A drone's folding arm needs a fixed inner length that joins the frame to the hinge. Measured outward from the mouth of the frame's socket, that socket has a 25.2 mm bore running back to -46 mm, and the hinge block has the same bore from 60 mm to a bush's rim at 95 mm; both are bonded. An M3 screw at -32.5 mm and an M2.5 screw at 78 mm come in from above to keep the hinge square to the frame. A cable plug 17.6 mm across its corners must pass through. The rotor lifts with up to 120 N, 460 mm outboard of the socket's mouth. We need 1,800 a year, for use in spray.

Bending at the socket's mouth decides the section: 120 N x 0.46 m = 55 N m. A 25 x 1.5 mm tube has a section modulus of 614 mm³, so it sees 90 MPa, about a third of the yield of 6061-T6. Its 22 mm bore passes the plug, and 0.1 mm all round is left for glue.

The piece is stock tube sawn to 141 mm, which reaches from the socket's floor to the bush's rim. Two slots are milled in the top wall only, 13.5 and 124 mm from the inner end. They are 3.1 and 2.6 mm wide, 0.1 mm over their screws, so each lets the tube turn by only about 0.2 degrees either way. Along the tube they are 1 mm longer than wide, so errors in length don't stop a screw from entering. Anodising protects the tube.

CAD program (CadQuery, mm):

```python
"""Arm stub. It runs along x from its inner end at x = 0, which lies 46 mm inside the socket's mouth; z points up."""

import cadquery as cq

FOLD_R = 285
BODY_CORNER = 175
ROOT_GRIP = 46
ROOT_PEG_X = -32.5
TUBE_D = 25
TUBE_WALL = 1.5
HEAD_L = 14
PEG_D, PEG_IN = 2.5, 18  # the hinge block's locating screw, and its distance from the floor of that block's bore, which lies LINER_T beyond the tube's end
PEG_PLAY, PEG_FLOAT = 0.1, 1  # the play of both screws across and along the tube's slots: with two more in the arm's outer tube, they hold the rotor upright within a degree
LINER_T = 1
STUB_R = BODY_CORNER - ROOT_GRIP
STUB_L = FOLD_R - HEAD_L - LINER_T - STUB_R
STUB_PEGS = ((ROOT_GRIP + ROOT_PEG_X, 3 + PEG_PLAY), (STUB_L + LINER_T - PEG_IN, PEG_D + PEG_PLAY))  # place and width
length = STUB_L
pegs = STUB_PEGS

piece = cq.Workplane("YZ").circle(TUBE_D / 2).circle(TUBE_D / 2 - TUBE_WALL).extrude(length)
for x, width in pegs:
    slot = cq.Workplane("XY").center(x, 0).slot2D(PEG_FLOAT + width, width).extrude(TUBE_D)
    piece = piece.cut(slot)

result = piece
```
